A removable microplate rack needs an upper end piece that keeps its two side walls 87.5 mm apart between their inner faces, ties them to a rear strip and lets one hand carry the rack, which weighs up to 6 kg full. Measured from the strip's front face, the walls run from 32 to 130 mm forward; the strip is 34 mm wide and centred, all three end at the same height, and labware passes in from the front up to 17 mm below that height. In each of two tiers, twelve racks stand at 30° round an axis 167 mm behind the strip's front face, with a platter 32 mm above the lower ones, so the hand comes in from the front; the racks are sterilised in dry heat at 180 °C, and 2,400 of these pieces are needed a year.

The piece spaces the walls, ties in the strip and serves as the handle. It is laser-cut from 1.5 mm stainless 304, which stands the 180 °C oven, folded once, welded to the walls and strip, and electropolished with the rack.

The sheet is 87.5 mm wide between the walls and narrows to 48 mm at the strip. Full-width rear corners would pass those of the next rack by only 1.9 mm.

A 66 × 28 mm slot takes the fingers. It starts 26 mm behind the front edge, within reach under the platter above. A full rack pulls with 6 × 9.81 = 59 N. Even the 23 mm flat strip in front of the slot would carry that alone: 59 × 87.5 / 4 = 1,290 N mm over 8.6 mm³ gives 150 MPa, below the roughly 205 MPa at which 304 yields.

The front edge folds down 9 mm. This stiffens the handle, gives the hand a rounded edge, and stays 8 mm above the tallest labware.

The part in CadQuery (millimetres):

```python
"""Stacker top."""

from math import radians, sin
import cadquery as cq

SHEET = 1.5
STACKER_L = 130
NEST = (128.6, 86.3)
WALL_START = 32
LEDGE_T = 0.6
WALL_Y = NEST[1] / 2 + LEDGE_T
HEEL_HALF = 24
FLANGE_H = 9
BEND_X = STACKER_L - 2 * SHEET  # the bend has inner radius SHEET
MID = sin(radians(45))


def both_sides(half):
    return [(x, -y) for x, y in half] + half[::-1]


sheet = (
    cq.Workplane("XY")
    .polyline(both_sides([(0, HEEL_HALF), (WALL_START, WALL_Y), (BEND_X, WALL_Y)]))
    .close()
    .extrude(SHEET)
)

# the bend and leg, folded down at the far end
flange = (
    cq.Workplane("XZ")
    .moveTo(BEND_X, 0)
    .lineTo(BEND_X, SHEET)
    .threePointArc((BEND_X + 2 * SHEET * MID, -SHEET + 2 * SHEET * MID), (STACKER_L, -SHEET))
    .lineTo(STACKER_L, SHEET - FLANGE_H)
    .lineTo(STACKER_L - SHEET, SHEET - FLANGE_H)
    .lineTo(STACKER_L - SHEET, -SHEET)
    .threePointArc((BEND_X + SHEET * MID, -SHEET + SHEET * MID), (BEND_X, 0))
    .close()
    .extrude(WALL_Y, both=True)
)

# finger grip
grip = cq.Workplane("XY").center(STACKER_L - 40, 0).slot2D(66, 28, 90).extrude(SHEET)

result = sheet.union(flange).cut(grip)
```
